The surge module of a power strip plugs into a live dock. This is its earth pin, which has to connect first and part last.

Depths are from the underside of the module's circuit board.

- Board 1.6 mm thick, with a plated hole of 2.9 mm; soldered on top, where up to 1.5 mm may stand out.
- The module's plastic floor lies from 3.0 to 4.5 mm deep and has a slot of 4.4 x 1.9 mm for the pin.
- A shroud guards the pins down to 21.5 mm; the tip stays at least 1 mm inside it.
- The dock's contact has two spring leaves 5.6 mm wide, 1.0 mm apart when free, which grip at about 13 mm.
- The line and neutral pins end at 16.5 mm. Earth must lead them by 2 mm or more.
- Up to 10 N along the pin each way, which the solder must not carry.
- 20,000 a year.

A flat blade suits the two leaves and can be stamped in one blow, so I take 1.5 mm brass C260, tinned for soldering and contact.

The blade is 4 mm wide and passes the slot with 0.2 mm all round. It ends 19.5 mm below the board, 3 mm beyond the line pins and 2 mm inside the shroud. The last 1.5 mm tapers by 0.8 mm at each edge to find its way in.

To spare the solder, a shoulder 5.4 mm wide fills the 3 mm between board and floor. It cannot pass the slot or the hole. Pulled out of the dock, it bears on the floor with 0.3 mm at each side, inside its rounded corners: 10 N / (2 x 0.3 x 1.5) = about 11 MPa.

The leg above is 2.3 mm wide. Its diagonal with the 1.5 mm thickness is 2.75 mm, so it enters the 2.9 mm hole and stands 1.2 mm out for the solder. Corners are rounded 0.2 mm.

The model, in CadQuery:

```python
"""Surge earth pin."""

import cadquery as cq

EARTH_LEAD = 3
BOARD_T = 1.6
BOARD_DEPTH = 9.5
CUP_FLOOR = 14.1
BLADE_W, BLADE_T, BLADE_L, BLADE_R = 4, 1.5, 13.5, 0.2
SHOULDER_W = 5.4
LEG_W = 2.3
LEG_L = 2.8


def blade_outline(length):
    """Leg, shoulder and blade of a surge pin; y = 0 lies under the board."""
    shoulder = CUP_FLOOR - BOARD_DEPTH - BOARD_T
    tip = shoulder + length
    half = [(BLADE_W / 2 - 0.8, -tip), (BLADE_W / 2, 1.5 - tip), (BLADE_W / 2, -shoulder), (SHOULDER_W / 2, -shoulder), (SHOULDER_W / 2, 0), (LEG_W / 2, 0), (LEG_W / 2, LEG_L)]
    return half + [(-x, y) for x, y in half[::-1]]


length = BLADE_L + EARTH_LEAD

pin = (
    cq.Workplane("XZ")
    .polyline(blade_outline(length))
    .close()
    .extrude(BLADE_T / 2, both=True)
    .edges("|Y")
    .fillet(BLADE_R)
)

result = pin
```
